Design the coil former of a small flyback transformer, 20,000 a year. It insulates the windings from the core at up to 650 V and carries the transformer on a circuit board.

**Core:** two ETD 29 halves, pushed in from both ends. Round centre leg 9.45 mm, round window 22.7 mm in diameter and 22 mm long, yokes 9.5 mm across, square to the board. The core is glued to your part.

**Board:** the coil's axis lies parallel to it, 18 mm in front. Two rows of five holes at 5.08 mm, rows 25.4 mm apart, for 0.85 mm round pins, which lie in the mould while your part is moulded round them. The middle hole of the second row is left out, so that the transformer fits one way only.

**Windings:** four, with tape between, 4 mm thick in all and 18.6 mm long. Their ends leave at different layers, at both ends of the coil, and are soldered to the pins.

Soldering heat at the pins and thin insulating walls point to glass-filled PBT, flame retardant, injection moulded. Slides form the bore, which widens slightly from its middle to both ends.

The bore is 10 mm, 0.55 over the core's leg, and the tube 12 mm outside. With 4 mm of winding the coil reaches 20 mm; the flanges are 21.7 mm, inside the 22.7 window. Over the flanges the part is about 21 mm long, which leaves some 0.5 mm at each end of the window.

Below the axis each flange becomes a foot that runs down to a pin rail, 25 mm wide and 3 mm high. Three slots of 2.8 mm in each foot start near the tube, so a lead can leave at its own layer. Leads to the outer pins pass beside the foot.

Nine pin holes follow the board, without the keyed one. Ribs between the pins rise 13.25 mm to the core's underside, where it is glued.

The part in build123d (millimetres):

```python
"""Bobbin. The origin is in the middle of the coil: Z runs along its axis and Y away from the board, whose face lies at Y = -18. The first row of pins is at Z = 12.7."""

from math import radians, tan
from build123d import *

DRAFT = 0.5
PLAY = 0.2
FAR = 200
HEADER_GRID = 2.54
BOBBIN_GRID = dict(enumerate([(2 * HEADER_GRID * (k - 2), y) for y in (-12.7, 12.7) for k in range(5)], 1))
BOBBIN_NUMBERS = [pin for pin in BOBBIN_GRID if pin != 8]  # without pin 8 and its hole, the transformer fits one way round only
BOBBIN_PINS = 0.8, [BOBBIN_GRID[pin] for pin in BOBBIN_NUMBERS]
ETD_HALF = 15.8
ETD_LEG = 9.5
ETD_AXIS = 18
BOBBIN_BORE = 10
BOBBIN_TUBE = 12
BOBBIN_FLANGE = 21.7
BOBBIN_L = 21
COIL_L = 18.6
WIRE_WAYS, WIRE_WAY, WIRE_WAY_TOP = [2 * HEADER_GRID * k for k in (-1, 0, 1)], 2.8, -3  # slots in the flanges, by which the leads of all but the outer pins leave at their own layers
CORE_RIB, CORE_RIB_ROWS = (1.5, 4.6), 24.8
RAIL = (25, 3)
BOBBIN_FOOT = 17.2
BOBBIN_PIN_D = 0.85
CUT, KEEP = Mode.SUBTRACT, Mode.INTERSECT
ALL = (-FAR, FAR)


def lean(depth):
    """What the draft takes off a wall over that depth."""
    return abs(depth) * tan(radians(DRAFT))


def about(middle, size):
    return middle - size / 2, middle + size / 2


def pegs(places, diameter, zs, draft=0, mode=Mode.ADD):
    """Circles sketched at zs[0] and extruded to zs[1], narrowing by the draft."""
    with BuildSketch(Plane.XY.offset(zs[0])) as plan:
        with Locations(*places):
            Circle(diameter / 2)
    return extrude(plan.sketch, zs[1] - zs[0], taper=draft, mode=mode)


def holes(places, diameter, zs, draft=0):
    return pegs(places, diameter, zs, draft, CUT)


def side_profile(corners, xs, mode=Mode.ADD):
    """A polygon of (y, z) corners, extruded along X."""
    with BuildSketch(Plane.YZ.offset(xs[0])) as side:
        Polygon(*corners, align=None)
    return extrude(side.sketch, xs[1] - xs[0], mode=mode)


def bobbin_cheek():
    """A flange of the bobbin: half round, on a foot that reaches the pin rail. The outer pins' leads run down beside the foot."""
    with BuildSketch() as cheek:
        Circle(BOBBIN_FLANGE / 2)
        Rectangle(FAR, FAR, align=(Align.CENTER, Align.MAX), mode=CUT)
        Trapezoid(BOBBIN_FOOT, ETD_AXIS, 90 - DRAFT, rotation=180, align=(Align.CENTER, Align.MIN))
    return cheek.sketch


flare, deck, base = lean(ETD_AXIS), ETD_AXIS - RAIL[1], Plane.XZ.offset(ETD_AXIS)
with BuildPart() as part:
    extrude(bobbin_cheek(), BOBBIN_L, both=True)
    side_profile([(y * ETD_AXIS, z * (BOBBIN_L / 2 - y * flare)) for y, z in ((-1, -1), (1, -1), (1, 1), (-1, 1))], ALL, KEEP)
    side_profile([(y * ETD_AXIS, z * (COIL_L / 2 + abs(y) * flare)) for y, z in ((-1, -1), (0, -1), (1, -1), (1, 1), (0, 1), (-1, 1))], ALL, CUT)
    with BuildSketch(Plane.XZ.offset(-WIRE_WAY_TOP)):  # the leads' slots
        with Locations(*[(x, 0) for x in WIRE_WAYS]):
            Rectangle(WIRE_WAY, 2 * BOBBIN_L)
    extrude(amount=ETD_AXIS, taper=-DRAFT, mode=CUT)
    pegs([(0, 0)], BOBBIN_TUBE, about(0, BOBBIN_L - 2 * PLAY))
    for end in (-1, 1):
        side_profile([(-ETD_AXIS, end * (BOBBIN_L / 2 + flare)), (-deck, end * (BOBBIN_L / 2 + lean(deck))), (-deck, end * (ETD_HALF - 1)), (-ETD_AXIS, end * (ETD_HALF - 1))], about(0, RAIL[0]))  # pin rail
    with BuildSketch(base):  # the core is glued on ribs between the pins
        with GridLocations(2 * HEADER_GRID, CORE_RIB_ROWS, 4, 2):
            Rectangle(*CORE_RIB)
    extrude(amount=ETD_LEG / 2 - ETD_AXIS, taper=DRAFT)
    for end in about(0, BOBBIN_L + 1):
        holes([(0, 0)], BOBBIN_BORE + 2 * lean(end), (end, 0), DRAFT)
    with BuildSketch(base):
        with Locations(*[(u, -v) for u, v in BOBBIN_PINS[1]]):
            Circle(BOBBIN_PIN_D / 2)
    extrude(amount=-RAIL[1], mode=CUT)

result = part.part
```
